This is the body of a self-closing valve in a gas purifier's base. Heights are from the base's top face.

- Base: 14 H7 bore down to -7, then M12 x 1 to -17, over an 11 mm well.
- Cartridge: comes down to 0, with a 10 H7 socket that has a 0.9 mm lead-in. A 7.5 x 1.5 O-ring must seal in it while the cartridge is still 5.4 mm up. A 9.5 x 2 ring seals against its underside.
- Valve pin: 3.92 mm stem; 7.3 mm flange with a 3 x 1.5 seat ring on top. The flange's top is at -3.85 open and stops at -2.25 shut.
- Clip on the pin: underside at 9.7 when open, stopping 0.4 lower.
- Spring: 5.5 mm outside, 6.2 mm long under the open clip.

Dry gas, 15 bar from below. The valve must unscrew from above for service.

Seat, guide and thread must share one axis, so I turn the stub from 316 bar and cut all three in one chucking.

The guide is 4 mm, 0.04 mm clear of the stem all round. Below it a 60° cone opens to 6.6 mm: the seat ring shuts in the cone and the 7.3 mm flange stops on its rim at -2.25. Above it a 5.8 mm pocket, with its floor at 3.5, holds the spring. The nose ends at 9.3, where it stops the clip.

The shank is 13.96 mm and clamps on the bore's shoulder at -7. An 11 x 1.5 ring seals it. Its top lies at -1.7, so the 2 mm face ring is squeezed by 15%. The nose ring sits at 7.3 and enters the socket's bore with the cartridge 6.4 mm up, 1 mm earlier than asked. Both grooves leave 1.2 mm for a 1.5 mm cord, a 20% squeeze.

Four flats, 8 mm across, stand just above the base for a thin spanner.

CAD program (build123d, mm):

```python
"""Inlet stub."""

from math import radians, tan
from build123d import *

EDGE = 0.5
LEAD_IN = 0.3  # at close fits
SHANK_D, SHANK_PLAY, SHANK_LOW = 14, 0.04, -7
STUB_THREAD_D = 12
STUB_LOW = -15.5
STUB_RELIEF_D = 10.6
STUB_RELIEF_W = 2
FLATS_AF, FLATS_Z, FLATS_H = 8, 1.2, 3.5  # for a thin spanner: each valve unscrews as a unit
SOCKET_D, NOSE_D, NOSE_H = 10, 9.8, 9.3
SHANK_TOP = -1.7
GLAND_H = 1.2
GLAND_W = 2
SHANK_RING_Z = -4.6
INLET_RING_Z = 7.3
CHAMBER_D, GUIDE_D, POCKET_D, POCKET_Z = 8, 4, 5.8, 3.5
SEAT_D, SEAT_ANGLE = 6.6, 30  # the seat ring shuts in this cone, and the poppet stops on its rim
SEAT_Z = (GUIDE_D - SEAT_D) / 2 / tan(radians(SEAT_ANGLE))


def turned(*outline):
    """A solid of revolution about z, from (diameter, height) corners."""
    with BuildPart() as body:
        with BuildSketch(Plane.XZ):
            with BuildLine():
                Polyline([(d / 2, z) for d, z in outline], close=True)
            make_face()
        revolve(axis=Axis.Z)
    return body.part


def ring(bore, d, z, h):
    return turned((bore, z), (d, z), (d, z + h), (bore, z + h))


ring_z = INLET_RING_Z

shank_d, relief_z, lead = SHANK_D - SHANK_PLAY, SHANK_LOW - STUB_RELIEF_W, (STUB_THREAD_D - STUB_RELIEF_D) / 2
body = turned((CHAMBER_D, STUB_LOW), (STUB_RELIEF_D, STUB_LOW), (STUB_THREAD_D, STUB_LOW + lead), (STUB_THREAD_D, relief_z),
              (STUB_RELIEF_D, relief_z), (STUB_RELIEF_D, SHANK_LOW), (shank_d - LEAD_IN, SHANK_LOW), (shank_d, SHANK_LOW + EDGE),
              (shank_d, SHANK_TOP), (NOSE_D, SHANK_TOP), (NOSE_D, NOSE_H - EDGE), (NOSE_D - 2 * EDGE, NOSE_H), (POCKET_D, NOSE_H),
              (POCKET_D, POCKET_Z), (GUIDE_D, POCKET_Z), (GUIDE_D, 0), (SEAT_D, SEAT_Z), (CHAMBER_D, SEAT_Z))
grooves = [ring(d - 2 * GLAND_H, d + 1, z - GLAND_W / 2, GLAND_W)
           for d, z in ((SHANK_D, SHANK_RING_Z), (SOCKET_D, ring_z))]
with BuildPart() as stub:
    add(body)
    add(grooves, mode=Mode.SUBTRACT)
    with BuildSketch(Plane.XY.offset(FLATS_Z)):
        Circle(SHANK_D / 2)
        Rectangle(FLATS_AF, FLATS_AF, mode=Mode.SUBTRACT)
    extrude(amount=FLATS_H, mode=Mode.SUBTRACT)

result = stub.part
```
